This is the body of a hand-held desoldering pump, gripped in the fist while a piston runs inside. Distances are from its front end face.

- Piston: 16.3 mm across, with a greased O-ring made for a 16.5 mm bore. The ring measures about 16.8 mm before it enters, comes in from the rear, and works between 26 and 67 mm.
- Nose: screws into the front by hand, M18 × 0.75, thread reaching 6 mm in. Beyond the thread's inner end runs a plain 17 mm sleeve, whose end face (16 to 17 mm across) must stop at 9 mm to set a seal's squeeze.
- Rear cap: same thread, reaching 6 mm in. Its 20 mm shoulder bears on the rear end at 76.5 mm.
- Nose and cap are 20 mm across, and the hand should feel no step.
- A thumb pushes the cap forwards with up to 100 N.
- The pump should be light.
- 30,000 a year.

A sliding ring needs a straight, smooth bore, and the hand wants little weight. Drawn 6061-T6 tube gives both: it is turned to length, reamed to 16.5 mm, threaded and clear anodised.

With a 20 mm outside, the wall is 1.75 mm along the bore and 1 mm over the threads. There 100 N makes under 2 MPa.

Each thread is cut 7.5 mm deep, 1.5 mm past the plug that screws in. At the front, a 17.25 mm bore carries on to 9 mm. It lets the 17 mm sleeve pass and ends in a square shoulder, on which the sleeve lands over a ring 0.25 mm wide.

At the rear the thread's crests stand at 17.25 mm, so the 16.8 mm ring goes by without touching them. A cone 1.5 mm long then narrows to the bore and squeezes the ring in gradually. The outer end edges are broken by 0.2 mm.

The part in CadQuery (millimetres):

```python
"""Barrel."""

import cadquery as cq

BODY_D = 20
EDGE = 0.2  # break on edges that show
BARREL_L = 76.5
BORE_D = 16.5  # the piston ring passes clear of the thread's crests
THREAD_D, THREAD_P = 18, 0.75
CORE_D = THREAD_D - THREAD_P
SOCKET_L = 7.5  # thread in each end of the barrel
LEAD_L = 1.5  # cone that eases the piston ring into the bore from the rear
STOP_DEPTH = 9  # shoulder in the front, on which the nose stops and so sets its ring's squeeze

lead = cq.Solid.makeCone(
    BORE_D / 2, CORE_D / 2, LEAD_L, pnt=cq.Vector(0, 0, BARREL_L - SOCKET_L - LEAD_L)
)

barrel = (
    cq.Workplane("XY")
    .circle(BODY_D / 2)
    .extrude(BARREL_L)
    .faces("<Z or >Z")
    .edges()
    .chamfer(EDGE)
    .faces(">Z")
    .workplane()
    .cboreHole(BORE_D, THREAD_D, SOCKET_L)
    .faces("<Z")
    .workplane()
    .cboreHole(CORE_D, THREAD_D, SOCKET_L, depth=STOP_DEPTH)
    .cut(lead)
)

result = barrel
```
